- Carries the rotor of a hollow robot joint and drives the cam of its gear, at up to 3,200 rpm and about 3.2 N m.
- All positions run from the shaft's front end.
- Gear cam: 36 mm bore, 0 to 15, pressed on.
- Lip seal: runs on 40 mm, 16 to 20. A second rubber lip, about 32 mm across, runs on the front end face.
- Two ball bearings 40 x 52 x 7: at 21 to 28 and at 60.5 to 67.5.
- Rotor: 51 mm bore, 32.5 to 59.5, bonded.
- Brake hub: 32.03 mm bore, starting at 71, pressed on. Another bearing lies in it from 82.7.
- A 26 mm cable tube passes through and turns at a different speed; it must not touch.
- Grease at the front, dry at the rear. 400 a year.

3.2 N m is little for a tube this wide, so the seats and the bore set the shape, not strength. Press fits, a running seal and two bearings need hard-wearing ground seats, hence 42CrMo4, turned and then ground. Under the lip seal that alone is not enough: at 3,200 rpm the lip runs at 6.7 m/s, which asks for about 55 HRC, and the quenched and tempered steel has only about 30. So the front 40 mm seat is induction hardened to 55 HRC, about 1 mm deep, before it is ground.

The bore is 27 mm, which leaves 0.5 mm all round the cable tube. The thinnest wall, under the brake hub, is then 2.5 mm.

The diameters step down from a 54 mm collar toward both ends. Cam and front bearing go on from the front; rotor, rear bearing and hub from the rear. The collar stops the rotor, and 43 mm shoulders stop the bearings on their inner rings.

The cam's seat is ground 0.055 mm over its bore, and the tail as much over the hub's, so neither needs a key. The shaft ends at 82.2, half a millimetre short of the bearing inside the hub. The front end stays flat for the rubber lip.

CAD program (OpenSCAD, mm):

```openscad
// Motor shaft 32. Its front end lies at z = 52, and +z runs toward its rear.

$fn = 180;

BOND = 0.05;
EDGE = 0.5;  // lead-in chamfer

SHAFT_BEARING_W = 7;
TUBE_BEARING_W = 4;
SEAL_W = 4;
SEAL_WEB = 1;
SHIM_T = 0.45;
END_PLAY = 0.05;  // the motor shaft lies between two shoulders; the shim is picked to leave this play
TUBE_BOND = 0.03;
ENCODER_T = 2;
ENCODER_GAP = 0.7;

// Size 32. z = 0 is the housing's face at the seam, +z runs toward the cap.
clamp = 7;  // thickness of the clamp ring
output_bearing_w = 16;
spline_w = 14;
cup_length = 24;
tube_outside = 26;  // as drawn
hub_bore = 32;  // of the brake hub, nominal: the outside of the cable tube's bearing
shaft_bearing_bore = 40;
shaft_end = 36;  // seat of the wave generator
shaft_fit = 0.055;  // its interference, and the brake hub's: twice the tolerances of a ground seat and an H6 bore
motor_stack = 23;
motor_length = 34;
rotor_bore = 51;
brake_h = 14;

bearing_back = clamp + output_bearing_w;
cup_z = bearing_back + 4;
spline_z = cup_z + cup_length;
motor_face = spline_z + spline_w;
front_bearing = motor_face + 3 + SEAL_W + SEAL_WEB;
end_winding = (motor_length - motor_stack) / 2;
stack_z = front_bearing + SHAFT_BEARING_W + 1 + end_winding;
rear_bearing = stack_z + motor_stack + 3;
brake_z = rear_bearing + SHAFT_BEARING_W + SHIM_T + END_PLAY + 2;
brake_top = brake_z + brake_h;
encoder_z = brake_top + ENCODER_GAP;
tube_bearing_z = encoder_z + ENCODER_T - TUBE_BEARING_W;
shaft_back = tube_bearing_z - EDGE;
// The brake hub's bore as ground: the shaft's rear end is pressed into it, and the tube's bearing bonded.
hub_seat = hub_bore + TUBE_BOND;

front = spline_z + 1;
wall = front_bearing + SHAFT_BEARING_W;
rotor_z = stack_z - 2;
tail = hub_seat + shaft_fit;
bore = tube_outside + 1;
end = shaft_end + shaft_fit;
journal = shaft_bearing_bore;
rotor = rotor_bore - BOND;

// The point at a distance from one spot toward another.
function toward(spot, other, distance) =
    spot + (other - spot) / norm(other - spot) * distance;

// Half of a round piece's section, from [diameter, z] corners; a third number chamfers that corner.
module half_section(points) {
    n = len(points);
    spots = [for (p = points) [p[0] / 2, p[1]]];
    polygon([
        for (k = [0 : n - 1])
            each len(points[k]) == 2
                ? [spots[k]]
                : [for (other = [spots[(k + n - 1) % n], spots[(k + 1) % n]])
                      toward(spots[k], other, points[k][2])]
    ]);
}

// 42CrMo4, quenched and tempered; the front journal, on which the lip seal runs, is induction hardened to 55 HRC, 1 mm deep, and then ground
module shaft() {
    rotate_extrude()
        half_section([
            [bore, front, 0.3],
            [end, front, EDGE],
            [end, motor_face + 2],
            [journal, motor_face + 2, EDGE],
            [journal, wall],
            [journal + 3, wall],
            [journal + 3, wall + 1],
            [rotor_bore + 3, wall + 1],
            [rotor_bore + 3, rotor_z],
            [rotor, rotor_z],
            [rotor, rear_bearing - 1, EDGE],
            [journal + 3, rear_bearing - 1],
            [journal + 3, rear_bearing],
            [journal, rear_bearing],
            [journal, brake_z + 1, EDGE],
            [tail, brake_z + 1],
            [tail, shaft_back, 0.3],
            [bore, shaft_back, 1]
        ]);
}

shaft();
```
